- Lid for the open side of a robot's upper arm. It keeps hands off a belt drive, and coolant mist away from it and the wiring.
- The arm is an aluminium casting. Its rim is two arcs, of 90 mm radius at the shoulder and 58 mm at the elbow, with centres 265 mm apart, joined by straight sides.
- A lip 13 mm high stands 4.6 mm inside that outline. It has six M4 threads, 7 mm above the rim, pointing outward: one at each end, and two on each straight side, square to it from points 40 and 212 mm along the centre line.
- At the elbow a cable guide stands 30 mm above the rim. The cables leaving it need 20 mm more to turn.
- It carries none of the arm's load, but gets knocks and leaning hands.
- 300 a year, painted to match the arm.

The lid is cast in A356, so that it grows with the arm. Over its 413 mm a polyamide lid would grow about 0.6 mm more than the arm in 20 K, and the lip has only 0.12 mm of play. A sand pattern suits 300 a year.

Guide and cables need 30 + 20 = 50 mm inside. With a 6 mm wall the dome is 56 mm deep. Its edge is rounded 30 mm, and its sides have 2° of draft, so it draws from the sand.

Round the rim the inside is milled back to a skirt 4.5 mm thick and 14 mm high. It slips over the 13 mm lip with 1 mm to spare above it, so the lid seats on the rim and not on the lip.

Six countersunk holes in the skirt meet the arm's threads. The heads lie flush, with nothing to catch a sleeve.

The lid is bedded in sealant. The screws pull inward and do not press it onto the rim, so through a dry joint coolant mist would creep up the 0.12 mm gap round the lip and inside. Before the lid goes on, the rim gets an unbroken 2 mm bead of non-hardening, coolant-resistant sealant, and each screw a little of it under the head. The lid is pressed down by hand until its holes meet the threads, and the screws hold it there. The sealant stays soft, so the lid still comes off to reach the belt; it then needs a fresh bead.

The part in FreeCAD (millimetres):

```python
"""Arm cover. It is bedded on the arm's rim in non-hardening sealant."""

import math
import FreeCAD as App
import Part
from FreeCAD import Vector

UPPER_LEN = 265
DRAFT = 2
CLEARANCE = {3: 3.4, 4: 4.5, 5: 5.5, 6: 6.6, 8: 9, 10: 11}
SUNK_HEAD = 2.24  # ISO 10642, times the thread
COVER_WALL = 6
SKIRT_T = 4.5
LIP_H = 13
LIP_SCREW_H = 7
ARM_R2 = 90
ARM_R3 = 58
ARM_COVER_DEPTH = 56
ARM_COVER_EDGE = 30
Z = Vector(0, 0, 1)
SLOPE = math.tan(math.radians(DRAFT))


def radial(center, radius, angle=0):
    """A place on a cylinder about the given center's Z, pointing outward."""
    turn = App.Rotation(Z, angle)
    return App.Placement(center + turn.multVec(Vector(radius, 0, 0)), turn * App.Rotation(Vector(0, 1, 0), 90))


ARM_OUTLINE = (ARM_R2, ARM_R3, UPPER_LEN)


def oval(r0, r1, length, grow=0, z=0):
    """Two circles, at the origin and at length along X, joined by their tangents."""
    lean = math.asin((r0 - r1) / length)
    r0, r1, s, c = r0 + grow, r1 + grow, math.sin(lean), math.cos(lean)
    a, b = Vector(r0 * s, r0 * c, z), Vector(r0 * s, -r0 * c, z)
    d, e = Vector(length + r1 * s, -r1 * c, z), Vector(length + r1 * s, r1 * c, z)
    return Part.Wire([
        Part.Arc(a, Vector(-r0, 0, z), b).toShape(),
        Part.LineSegment(b, d).toShape(),
        Part.Arc(d, Vector(length + r1, 0, z), e).toShape(),
        Part.LineSegment(e, a).toShape(),
    ])


def pad(z, outline, grow, height, edge=0):
    """The outline drawn up from z with draft, its top edge rounded."""
    top = z + height
    part = Part.makeLoft([oval(*outline, grow, z), oval(*outline, grow - height * SLOPE, top)], True, True)
    if edge:
        part = part.makeFillet(edge, [e for e in part.Edges if e.CenterOfMass.z > top - 0.01])
    return part


def rim_places(outline, spots):
    """Places on the skirt of an oval cover. A spot is the share of the length and the direction outward; +-90 is a straight side."""
    r0, r1, length = outline
    lean = math.degrees(math.asin((r0 - r1) / length))
    return [radial(Vector(share * length, 0, LIP_SCREW_H), r0 + share * (r1 - r0) - LIP_SCREW_H * SLOPE, angle - math.copysign(lean, angle) * (abs(angle) == 90))
            for share, angle in spots]


def sunk_holes(places, m, depth):
    """Cutters for countersunk screws. Each place lies in the mouth, with Z out of the metal."""
    r, head = CLEARANCE[m] / 2, (SUNK_HEAD * m + 0.4) / 2
    sink = head - r
    deep = depth + 0.5
    form = Part.makeCylinder(head, 0.5).multiFuse([
        Part.makeCone(r, head, sink, Vector(0, 0, -sink)),
        Part.makeCylinder(r, deep - sink, Vector(0, 0, -deep)),
    ])
    return [form.transformed(place.toMatrix()) for place in places]


ARM_SPOTS = [(0.15, 90), (0.8, 90), (0.15, -90), (0.8, -90), (0, 180), (1, 0)]


def cover_form(outline, depth, edge, below=0, wall=0):
    """The dome of an oval cover; with a wall, the room under it."""
    return pad(-below, outline, below * SLOPE - wall, depth + below - wall, edge - wall)


outline = ARM_OUTLINE
depth = ARM_COVER_DEPTH
edge = ARM_COVER_EDGE
spots = ARM_SPOTS

part = cover_form(outline, depth, edge)
part = part.cut(cover_form(outline, depth, edge, 1, COVER_WALL))
part = part.cut(Part.Face(oval(*outline, -SKIRT_T)).extrude(Z * (LIP_H + 1)))
for hole in sunk_holes(rim_places(outline, spots), 4, SKIRT_T):
    part = part.cut(hole)

result = part
Part.show(result)
```
